A wooden bar rises under a glass sheet to open a score. It stands on six steel posts, 20 in diameter, and we need the beam beneath them that joins them to two air cylinders.

Datum: mid-length, at the shoulder of the lowered piston rods. Posts at ±300, ±650 and ±1250, on top. Piston rods at ±870, with M12 threads 20 deep in their ends, pointing up. The stroke is 15. The frame's cross beams lie 5 below the datum and the deck boards 75 above it. Lengthwise beams leave a gap 220 wide, and the end rims stand 2770 apart. The rods must be screwed on from above.

Sheet and bar weigh up to 5.0 kN, spread over the posts. Dry shop, some glass dust; 120 a year.

Under the load, each post presses with 5000 / 6 = 830 N, and the beam hangs over both cylinders. The section at the rods is the critical one, since it is also drilled.

- A square S235 tube, 40 x 40 x 3, is sawn to 2560 and drilled in a jig. The outer posts then stand 30 from its ends.
- Raised by 15, its top is at 55, still 20 below the boards.
- At each rod the lower wall has a 13.5 hole for an M12 screw. Above it, a 22 hole in the top wall lets the screw's 18 mm head and the key pass.
- The outer post bends the beam there with 830 N x 380 mm = 315 N m. With both holes taken off, about 2800 mm³ remain, so the stress is some 113 MPa, just under half the yield.
- Between the cylinders the moment is similar, 340 N m, but the tube is whole and sees about 70 MPa.

The model, in build123d:

```python
"""Short carrier."""

from build123d import *

UP = (0, 0, 1)
DOWN = (0, 0, -1)
FORE = (1, 0, 0)
FAR = (0, 1, 0)


def both(half, centre=0):
    return centre - half, centre + half


def grid(xs, ys, z=0):
    return [(x, y, z) for x in xs for y in ys]


def facing(point, way):
    """A place whose Z points that way."""
    return Plane(point, x_dir=FAR if abs(way[0]) > 0.5 else FORE, z_dir=way).location


CLEAR = {3: 3.4, 4: 4.5, 5: 5.5, 6: 6.6, 8: 9, 10: 11, 12: 13.5, 16: 17.5, 20: 21}
SHORT_CARRIER, SHORT_CARRIER_L = (40, 40, 3), 2560
BAR_ROD_THREAD = 12
SHORT_CYLINDER_X = 870


def holes(points, d, depth, way=UP):
    """Holes from a face that looks that way."""
    with Locations(*[facing(p, way) for p in points]):
        Cylinder(d / 2, depth, align=(Align.CENTER, Align.CENTER, Align.MAX), mode=Mode.SUBTRACT)


def tube(section, length):
    """Rectangular hollow section along X, its underside on z = 0."""
    width, height, wall = section
    with BuildSketch(Plane.YZ) as ring:
        with Locations((0, height / 2)):
            RectangleRounded(width, height, 1.5 * wall)
            RectangleRounded(width - 2 * wall, height - 2 * wall, wall / 2, mode=Mode.SUBTRACT)
    extrude(ring.sketch, amount=length / 2, both=True)


section = SHORT_CARRIER
length = SHORT_CARRIER_L
rods = both(SHORT_CYLINDER_X)

with BuildPart() as part:
    tube(section, length)
    holes(grid(rods, [0]), CLEAR[BAR_ROD_THREAD], section[2], DOWN)
    holes(grid(rods, [0], section[1]), 22, section[2])  # access to the piston rods' screws

result = part.part
```
